Design the removable nozzle of an ear syringe, 1,200 a year. The datum is the flat rim of its socket, 11.5 mm inside and 13.6 mm outside. Behind the rim lie a recess 1.25 mm deep, then an M8 x 0.75 thread to 10 mm; a moving rod comes to 10.9 mm. A rubber washer of 10.5 x 7 x 1.5 mm seals in the recess and should stay with the nozzle when it is unscrewed. Ahead of the rim it must reach at least 45 mm and end blunt, no more than 4 mm across, since it enters the ear canal. It passes 14 mL/s of warm water in either direction for no more than 25 kPa, and bears a 50 N sideways knock at the tip.

Flow sets the outlet. At 2 mm, 14 mL/s runs at 4.5 m/s, and 10 kPa of dynamic pressure with 1.6 times for losses makes 16 kPa. At 1.5 mm the dynamic pressure alone is 31 kPa.

The nozzle is nickel silver, stiff and slow to tarnish. A cone runs from 8.5 mm at a rounded 13 mm hub to 3.3 mm at the tip, 52 mm from the shoulder, with a 0.4 mm round on the outer edge. The bore is 3.5 mm for 41 mm, then 2 mm, so neither drill exceeds 12 diameters.

The 12.5 mm shoulder lands on the socket's rim. A relief of 6.9 mm diameter between shoulder and thread keeps the 7 mm washer captive. It is also the weakest section: 50 x 53.6 / 30.1 mm³ = 89 MPa, under half the yield of drawn bar. The cone is turned first and the thread last, so no jaw marks the thread.

CAD program (CadQuery, mm):

```python
"""Nozzle."""

from math import radians, sqrt, tan
import cadquery as cq

nozzle_l, nozzle_root_d, tip_d, tip_round = 52, 8.5, 3.3, 0.4
hub_d, hub_blend, shoulder_d = 13, 1.5, 12.5
spigot_d = 8
spigot_l = 10
spigot_lead = 0.5
spigot_relief_d, spigot_relief_w = 6.9, 1.6
outlet_d, passage_d, passage_l = 2, 3.5, 41
drill_angle = 140
hub_z = -sqrt(hub_d**2 - shoulder_d**2) / 2


def corner(r, z):
    """Selects the sketch's corner nearest to this point (r, z)."""
    return cq.selectors.NearestToPointSelector((r, z, 0))


def drill_point(d):
    return d / 2 / tan(radians(drill_angle / 2))


ball_r = hub_d / 2
root_z = hub_z - sqrt(ball_r**2 - (nozzle_root_d / 2) ** 2)

profile = (
    cq.Sketch()
    .segment((nozzle_root_d / 2, root_z), (tip_d / 2, -nozzle_l))
    .segment((outlet_d / 2, -nozzle_l))
    .segment((outlet_d / 2, spigot_l - passage_l - drill_point(passage_d - outlet_d)))
    .segment((passage_d / 2, spigot_l - passage_l))
    .segment((passage_d / 2, spigot_l))
    .segment((spigot_d / 2, spigot_l))
    .segment((spigot_d / 2, spigot_relief_w))
    .segment((spigot_relief_d / 2, spigot_relief_w))
    .segment((spigot_relief_d / 2, 0))
    .segment((shoulder_d / 2, 0))
    .arc((shoulder_d / 2, 0), (ball_r, hub_z), (nozzle_root_d / 2, root_z))
    .assemble()
    .vertices(corner(nozzle_root_d / 2, root_z))
    .fillet(hub_blend)
    .reset()
    .vertices(corner(tip_d / 2, -nozzle_l))
    .fillet(tip_round)
    .reset()
    .vertices(corner(spigot_d / 2, spigot_l))
    .chamfer(spigot_lead)
    .reset()
)

result = cq.Workplane("XZ").placeSketch(profile).revolve(360, (0, 0, 0), (0, 1, 0))
```
